A polished steel gas purifier needs a marking that shows flow direction, gas types and serial number. It goes on a cylinder 101.6 mm across and 442 mm long. Heights count from the outlet end.

Pipe clamps may sit anywhere in the first 130 mm and the last 130 mm, so stay between 130 and 312 mm. A fitter standing in front of the panel must be able to read all of it without turning the unit. It has to stay on through handling, wiping with alcohol and years indoors at 15 to 35 °C. The purifier is heated to 370 °C during manufacture, but the marking can go on after that. We need 1,000 a year, each with its own serial number.

I make this as a self-adhesive PET film, 0.25 mm thick. It bends round the cylinder, withstands alcohol, and goes on after the hot stage, which it would not survive.

The width is 76 mm. On this cylinder that covers about 85°, so both side edges stay visible from the front. The height is 115 mm, enough for a large flow arrow above the text. With its lower edge at 177 mm it ends at 292 mm, clear of both clamp zones.

The outline is laser-cut, which needs no die at this quantity. The corners have a 1.5 mm radius, because sharp ones lift first when the surface is wiped.

The model, in FreeCAD:

```python
"""Label, bent as it sits on the cylinder. z = 0 is its lower edge, 177 mm above the outlet end."""

from math import degrees

import FreeCAD as App
import Part
from FreeCAD import Vector

BODY_D = 101.6
LABEL_W, LABEL_H, LABEL_T, LABEL_R = 76, 115, 0.25, 1.5
LABEL_ARC = degrees(LABEL_W / ((BODY_D + LABEL_T) / 2))

origin = Vector(0, 0, 0)
z_axis = Vector(0, 0, 1)

label = Part.makeCylinder(BODY_D / 2 + LABEL_T, LABEL_H, origin, z_axis, LABEL_ARC)
label.rotate(origin, z_axis, -90 - LABEL_ARC / 2)
label = label.cut(Part.makeCylinder(BODY_D / 2, LABEL_H))

# Round the corners along the short edges through the thickness
label = label.makeFillet(LABEL_R, [e for e in label.Edges if e.Length < 2 * LABEL_T])

result = label
Part.show(result)
```
